This panel shuts the back of a rover's electronics box and is the one people take off to reach the plugs.

The end to be covered is 186 mm wide. It runs from the deck at height 0 up to the underside of the roof at 78.5 mm, and the roof projects 2 mm past the flanges. These flanges, 20 mm wide, stand behind both side edges, with M3 nuts 81 mm either side of centre at heights 11 and 68 mm.

It must carry the main switch, which has an M6 bush, and a grommet for lamp and antenna leads that suits a 16 mm hole in 1.5 mm sheet. Those leads come up from below, right of centre seen from outside, and the switch's wiring is on that side too. The electronics give off about 12 W and there is no fan.

Rain showers and dust are normal. Make 5 a year.

A flat plate is enough here, because the flanges behind it stiffen both edges and carry the nuts. It is laser-cut from 1.5 mm 5052-H32, the thickness the grommet needs, and painted. There are no bends.

The plate is 186 mm wide and 77.9 mm high, which leaves 0.3 mm at the deck and under the roof so that it lifts out freely. The four screw holes are 3.8 mm, to allow for the spread of a folded box.

The switch hole, 6.2 mm, is 45 mm right of centre and 50 mm up. The 16 mm grommet hole sits below it at 22 mm, so the leads rise into it and water drips off before the entry.

Six slots, 3 mm high and 63 mm long, fill the space to the left and give about 11 cm² for the 12 W. They are clear of the flanges. Left bare, they would let driven rain in, so two 3.3 mm holes, 71 mm up, 55 mm left and 5 mm right of centre, carry a hood of 1 mm sheet. Its rivets are closed-end ones, set from the inside, because the hood leaves no room for the tool outside. The hood is 83 mm wide, 10 mm past the slots at each end, and stands 14 mm off the plate from 66 mm down to 14 mm, which is 6.5 mm below the lowest slot. A 10 mm flange above it takes the rivets, and silicone seals its top edge and both sides to the plate. Closed on top and at both sides, against rain from the side, and open only below, it leaves the air about 11 cm², as much as the slots. The hood is a separate folded piece, asked of the box's designer; without it the panel isn't fit for showers. Dust can still enter. Spray thrown up off the deck, and cooling without a fan now that warm air must leave at the bottom, have to be tested with the hood on.

The part in CadQuery (millimetres):

```python
"""Rear panel."""

import cadquery as cq

CLEAR = 3.4
BOX_HALF = 93
BOX_H = 80
BOX_T = 1.5
BOX_SCREW_X = 81
BOX_SCREW_Z = (11, 68)
PANEL_CABLE_HOLE = (45, 22)
GROMMET_D = 16
MAIN_SWITCH = (45, 50)
VENTS_Z, VENT_ENDS = (22, 30, 38, 46, 54, 62), (-55, 5)
HOOD_RIVETS, HOOD_RIVET_D = [(x, 71) for x in VENT_ENDS], 3.3  # they hold the rain hood over the slots


def box_panel(rear):
    """A flat end of the box, under the lid's eaves; z = 0 is its inner face and y = 0 the deck."""
    panel = (
        cq.Workplane("XY")
        .center(0, (BOX_H - BOX_T) / 2)
        .rect(2 * BOX_HALF, BOX_H - BOX_T - 0.6)
        .extrude(BOX_T)
        .edges("|Z")
        .fillet(2)
        .faces(">Z")
        .workplane(origin=(0, 0, 0))
        .pushPoints([(s * BOX_SCREW_X, z) for s in (1, -1) for z in BOX_SCREW_Z])
        .hole(CLEAR + 0.4)
    )
    if rear:
        panel = (
            panel
            .pushPoints([MAIN_SWITCH])
            .hole(6.2)
            .pushPoints([PANEL_CABLE_HOLE])
            .hole(GROMMET_D)
            .pushPoints(HOOD_RIVETS)
            .hole(HOOD_RIVET_D)
            .pushPoints([(sum(VENT_ENDS) / 2, z) for z in VENTS_Z])
            .slot2D(VENT_ENDS[1] - VENT_ENDS[0] + 3, 3)
            .cutThruAll()
        )
    return panel


result = box_panel(True)
```
